- This part carries one motor of a quadcopter out from the body; 1,600 are needed a year.
- Datum: motor axis, x outward, mm.
- Motor on top: four M3 screws from below on a 19 circle, at 45° to x; centre open by at least 7.25. The motor's bell is 37.2 across.
- Body: flat plates clamp the root above and below, and end at x = -156. M3 screws pass at x = -161 and -185. A cover's opening leaves 14.9 across there.
- A mirrored neighbour lies beyond a plane that crosses the centre line at x = -206.6, at 53° to it.
- A soft foot below has two pegs at x = -30.5 and -41.5: 3 across for 5, then a barb 3.7 across and 1.6 high. Motor leads lie flat on top, so no barb may stand proud.
- Load: 30 N upward at the axis, varying in every flight.

The thrust bends the arm as a cantilever. A 14 x 7 mm section fits the cover's opening with 0.45 mm a side. At the outer screw hole the stress is 30 x 161 / 88 = 55 MPa, and about twice that at the hole's edge. That is more than a third of 6061's yield, about 92 MPa, which is my limit for many flights, so I take 7075-T6, with the grain along the arm. The motor's end rises 1.3 mm at full thrust.

It is milled from plate, tumbled and anodised. The seat widens to 26 mm under the motor's screws, and 10 mm rounds lead the load into the shank. The centre hole is 8 mm. The blunt tip ends 24 mm past the axis, 5.4 mm beyond the bell.

Each peg hole is 3 mm for the lower 5 mm and 5 mm for the upper 2 mm, so the 1.6 mm barb snaps in and stays below the leads. The top outline has a 0.6 mm chamfer.

The model, in build123d:

```python
"""Arm."""

from build123d import *

BOTH = (-1, 1)
ARM_W, ARM_T, ARM_ROOT, ARM_EDGE = 14, 7, -200, 0.6
ARM_SEAT_W, ARM_TIP, ARM_TIP_W = 26, 24, 9
ARM_SCREWS = (-185, -161)  # along the arm from the motor axis
MOTOR_PCD, SEAT_HOLE = 19, 8  # standard 19 mm motor seat, 4 x M3
PAD_AT = -36
PEG_D = 3
PEG_L = 5
PEG_PITCH = 11
BARB_ROOM = 5
M3_CLEAR = 3.2

half = [(ARM_ROOT, ARM_W / 2), (-16, ARM_W / 2), (-7, ARM_SEAT_W / 2), (6, ARM_SEAT_W / 2), (14, ARM_W / 2 + 0.5), (ARM_TIP, ARM_TIP_W / 2)]
with BuildPart() as arm:
    with BuildSketch() as outline:
        Polygon(*[(x, -y) for x, y in half], *half[::-1], align=None)
        fillet([v for v in outline.vertices() if ARM_ROOT + 1 < v.X < ARM_TIP - 1], 10)
        fillet([v for v in outline.vertices() if v.X < ARM_ROOT + 1 or v.X > ARM_TIP - 0.1], 2.5)
    extrude(amount=ARM_T)
    chamfer(arm.edges().group_by(Axis.Z)[-1], ARM_EDGE)
    Hole(SEAT_HOLE / 2)
    with PolarLocations(MOTOR_PCD / 2, 4, 45):
        Hole(M3_CLEAR / 2)
    with Locations([(x, 0) for x in ARM_SCREWS]):
        Hole(M3_CLEAR / 2)
    with Locations([(PAD_AT + i * PEG_PITCH / 2, 0, ARM_T) for i in BOTH]):
        CounterBoreHole(PEG_D / 2, BARB_ROOM / 2, ARM_T - PEG_L)

result = arm.part
```
